The welded frame of a surgical robot cart needs a top on which the arm stands. Datum: the arm's upright axis, x forward, on the top face.

- Arm: about 80 kg, 100 N m overturning and 100 N m turning torque. Its mounting plate has eight 11 mm holes on a 310 mm circle, the first at 22.5° from forward, and two 8.1 mm locating holes at (0, ±155).
- Lowered from above, the arm passes a 174 mm flange on the axis and a 101 mm motor at (-152.8, 0).
- Below: four 50 mm square steel posts, to be welded on, centred at x = 40 and -440, y = ±175.
- Push-handle feet at (-378, ±185), each with four holes for M6 at ±18 and ±23.
- Deck pillars with M4 studs at x = -420 and -280, y = ±125.
- Rear panel's back at x = -477.
- Mains electronics lie underneath; nothing may drop onto them.
- 300 a year.

It has to join four steel posts by welding, so it is S235 plate, laser cut. At 12 mm thick it gives the M10 screws 1.2 diameters of thread without nuts, which nobody could reach later.

Openings of 180 and 106 mm let the flange and the motor down with 3 and 2.5 mm to spare. They leave a bridge of just under 10 mm between them, and two M10 threads stand only about 2 mm from the motor's opening. That is the price of keeping the motor close to the axis.

The outline runs 8 mm past the rear posts' back faces and 22 mm past their sides, which leaves room for the weld. At the front posts it runs 6 to 7.5 mm past the outer sides, which is enough for a 3 mm fillet; an edge only 2.4 mm away would melt. Two more M10 threads stand 1.8 mm from these posts' inner sides, where a weld would run into them. So the fillet goes round each front post except at its inner front corner: from there, 15 mm of the inner side and 10 mm of the front face stay unwelded. Welding pulls the plate, so the arm's threads and dowel holes are machined afterwards. The dowel holes are blind, 7 mm deep, so that no pin can fall onto the electronics. Handle and deck threads go right through.

The part in FreeCAD (millimetres):

```python
"""Frame top. Z counts from the floor: the top face, the brief's zero, lies at 920."""

import math
import FreeCAD as App
import Part
from FreeCAD import Vector


def polar(r, angle):
    return r * math.cos(math.radians(angle)), r * math.sin(math.radians(angle))


def circle(r, count, first=0):
    return [polar(r, first + 360 * k / count) for k in range(count)]


def corners(a, b, centre=(0, 0)):
    return [(centre[0] + i * a, centre[1] + j * b) for i in (1, -1) for j in (1, -1)]


def both_sides(points):
    """An outline from its half at y > 0."""
    return [*points, *((p[0], -p[1], *p[2:]) for p in reversed(points) if p[1])]


def outline(points, z):
    """A face at height z through corners (x, y) or (x, y, radius)."""
    ends, arcs = [], []
    for before, corner, after in zip(points[-1:] + points[:-1], points, points[1:] + points[:1]):
        c, r = Vector(corner[0], corner[1], z), corner[2] if len(corner) > 2 else 0
        a, b = ((Vector(p[0], p[1], z) - c).normalize() for p in (before, after))
        half = a.getAngle(b) / 2
        start, end = c + a * (r / math.tan(half)), c + b * (r / math.tan(half))
        ends.append((start, end))
        middle = c + (a + b).normalize() * (r / math.sin(half) - r)
        arcs.append([Part.Arc(start, middle, end).toShape()] if r else [])
    edges = []
    for arc, p, q in zip(arcs, ends, ends[1:] + ends[:1]):
        edges += arc
        if (p[1] - q[0]).Length > 1e-6:
            edges.append(Part.LineSegment(p[1], q[0]).toShape())
    return Part.Face(Part.Wire(edges))


def bore(points, d, depth):
    """Cutters that go down from the top face."""
    return [Part.makeCylinder(d / 2, depth, Vector(x, y, FRAME_TOP - depth)) for x, y in points]


def tapped(points, size, grip):
    """Threads that go through a wall as thick as `grip`."""
    return bore(points, size, grip)


CABLE_GAP = 1.8  # between a capstan and its drum, in diameters of the cable
HEAVY_CABLE = 0.7
MOTOR_R, CAPSTAN = 50.5, 13  # radius of the arm's motor, and diameter of its capstan
FRAME_TOP, TOP_PLATE = 920, 12
J1_DRUM_R = 145
J1_APART = J1_DRUM_R + CABLE_GAP * HEAVY_CABLE + CAPSTAN / 2
ARM_SEAT = circle(155, 8, 22.5)
ARM_DOWELS = circle(155, 2, 90)
POST = 50
POST_X = (40, -440)
POST_TOP = FRAME_TOP - TOP_PLATE
FRAME_REAR = POST_X[1] - POST / 2
HANDLE_Y = 185
HANDLE_FOOT_X = -378
HANDLE_SCREWS = corners(18, 23)
DECK_SCREWS = corners(70, 125, (-350, 0))


def shifted(points, *centres):
    return [(x + a, y + b) for a, b in centres for x, y in points]


top = outline(both_sides([(178, 76, 120), (104, 152, 60), (67, 206, 8), (0, 208, 60), (-300, 208, 60), (-330, 222, 60), (FRAME_REAR - 8, 222, 20)]), POST_TOP).extrude(Vector(0, 0, TOP_PLATE))  # leaves 6 beside the front posts for the weld

holes = bore([(0, 0)], 180, TOP_PLATE)
holes += bore([(-J1_APART, 0)], 2 * MOTOR_R + 5, TOP_PLATE)
holes += tapped(ARM_SEAT, 10, TOP_PLATE)
holes += bore(ARM_DOWELS, 8, 7)  # blind, so that no pin can drop onto the electrics
holes += tapped(shifted(HANDLE_SCREWS, (HANDLE_FOOT_X, HANDLE_Y), (HANDLE_FOOT_X, -HANDLE_Y)), 6, TOP_PLATE)
holes += tapped(DECK_SCREWS, 4, TOP_PLATE)

result = top.cut(holes)
Part.show(result)
```
